- A navigation lidar must look out over a truck's mast and load. This part raises it above its boom.
- Below: a level steel deck, 6 mm thick and 110 mm wide.
- Above: a round steel plate of 156 mm diameter, whose underside is 90 mm over the deck. Four M6 levelling screws pass through it, 68 mm from the middle, and stick out up to 5 mm below.
- Carried: about 3 kg, centred 30 mm above the part's top.
- Sideways shaking: 1 g. The lidar measures over tens of metres, so it mustn't nod.
- Dry indoor air.
- 120 a year.

The load is light, but any tilt of the post becomes an error at long range. A closed section is stiff in every direction, so I saw the post from 60 mm square S235 tube with a 3 mm wall. It is 90 mm long and welded to deck and plate.

Shaken at 1 g, 3 kg pushes with 30 N. The mean moment over the post is 30 N x (30 + 45) mm = 2,250 N mm. With a second moment of area of 351,000 mm⁴, the top turns by 2,250 x 90 / (206,000 x 351,000), about 3 millionths of a radian. At 50 m that is 0.15 mm.

The tube's faces are 30 mm from the middle, and the levelling screws are at 68 mm. Their ends hang free beside it. On the deck, 25 mm remains on each side for the weld.

The model, in build123d:

```python
"""Lidar post."""

from build123d import *

BOOM_TOP = 2245
LIDAR_TOP = 2476
LIDAR_H = 116
LEVEL_T = 6
LEVEL_GAP = 13
LEVEL_Z = LIDAR_TOP - LIDAR_H - LEVEL_T
LIDAR_POST, TUBE_WALL, POST_TOP = 60, 3, LEVEL_Z - LEVEL_GAP - LEVEL_T

with BuildPart() as post:
    with BuildSketch():
        RectangleRounded(LIDAR_POST, LIDAR_POST, 2 * TUBE_WALL)
        RectangleRounded(LIDAR_POST - 2 * TUBE_WALL, LIDAR_POST - 2 * TUBE_WALL, TUBE_WALL, mode=Mode.SUBTRACT)
    extrude(amount=POST_TOP - BOOM_TOP)

result = post.part
```
